- Job: one of two cross members that carry a rail cart's load from its two main beams to a slewing ring in the middle.
- Datum: middle of its lower edge, which stands on the ring's seat plate.
- Main beams: inner faces at 650 mm to each side.
- Deck: underside 200 mm up, welded to the beams along both top corners.
- Two deck stiffeners, flat bars 10 mm thick and 80 mm deep, run unbroken under the deck at 220 mm to each side.
- Conduits of 48.3 mm diameter may pass at 0 and at 600 mm to each side, centres 80 mm up.
- Load: 66 kN on the pair, entering equally from both beams. The ring's bolts lie on a 343 mm circle.
- Painted over after welding; indoor use.
- 240 a year.

The plate works as a short deep beam. Each end brings in 66 / 4 = 16.5 kN.

I laser-cut it from 20 mm S355, 1,300 x 200 mm, so that it fills the space between beams, seat plate and deck and can be welded all round. One cut makes every opening.

The stiffeners must stay whole, so the web gives way: two notches 11 mm wide and 80.5 mm deep leave 0.5 mm of play. They are also the weakest place. The moment at their inner edge is 16.5 x 0.436 = 7.2 kN m, and the 119.5 mm of web left has a modulus of 47.6 cm³. That is 151 MPa even if deck and seat plate gave no help.

Three 49 mm holes take the conduits. They sit 0.35 mm above the conduits' centres, so that the pipes lie on the bottom of their holes. The top corners are cut off by 20 mm to clear the welds between deck and beams.

CAD program (CadQuery, mm):

```python
"""Bolster web. Its y is the height above the rail head, so the middle of its lower edge lies at (0, 560)."""

import cadquery as cq

DECK_Z = 770
DECK_T = 10
UNDER = DECK_Z - DECK_T
BEAM_X = 750
BEAM_W = 200
BEAM_LOW = 530
FLANGE_T = 20
RIB_T = 10
BEAM_IN = BEAM_X - BEAM_W / 2
FIT_UP, RAT_HOLE = 0.5, 20  # play of a stiffener in its notches; corner cut that clears a weld
STIFFENER_X, STIFFENER_H = 220, 80
SEAT_PLATE_T = 30
BOLSTER_TOP = BEAM_LOW + SEAT_PLATE_T
CONDUIT_D = 48.3
CONDUIT_HOLE = 49
CONDUIT_Z = 640
SIGNAL_X = 600
CONDUIT_HOLE_Z = CONDUIT_Z + (CONDUIT_HOLE - CONDUIT_D) / 2  # the conduits lie in the bottom of their holes
SIGNS = (-1, 1)


def cross_web(low):
    """A web between the main beams, notched over the stiffeners, with three holes for conduits."""
    plate = (
        cq.Workplane("XY")
        .center(0, (low + UNDER) / 2)
        .rect(2 * BEAM_IN, UNDER - low)
        .extrude(FLANGE_T / 2, both=True)
        .edges("|Z and >Y")
        .chamfer(RAT_HOLE)
    )
    notches = (
        cq.Workplane("XY")
        .pushPoints([(s * STIFFENER_X, UNDER - (STIFFENER_H + FIT_UP) / 2) for s in SIGNS])
        .rect(RIB_T + 2 * FIT_UP, STIFFENER_H + FIT_UP)
        .extrude(FLANGE_T / 2, both=True)
    )
    holes = (
        cq.Workplane("XY")
        .pushPoints([(x, CONDUIT_HOLE_Z) for x in (-SIGNAL_X, 0, SIGNAL_X)])
        .circle(CONDUIT_HOLE / 2)
        .extrude(FLANGE_T / 2, both=True)
    )
    return plate.cut(notches).cut(holes)


result = cross_web(BOLSTER_TOP)
```
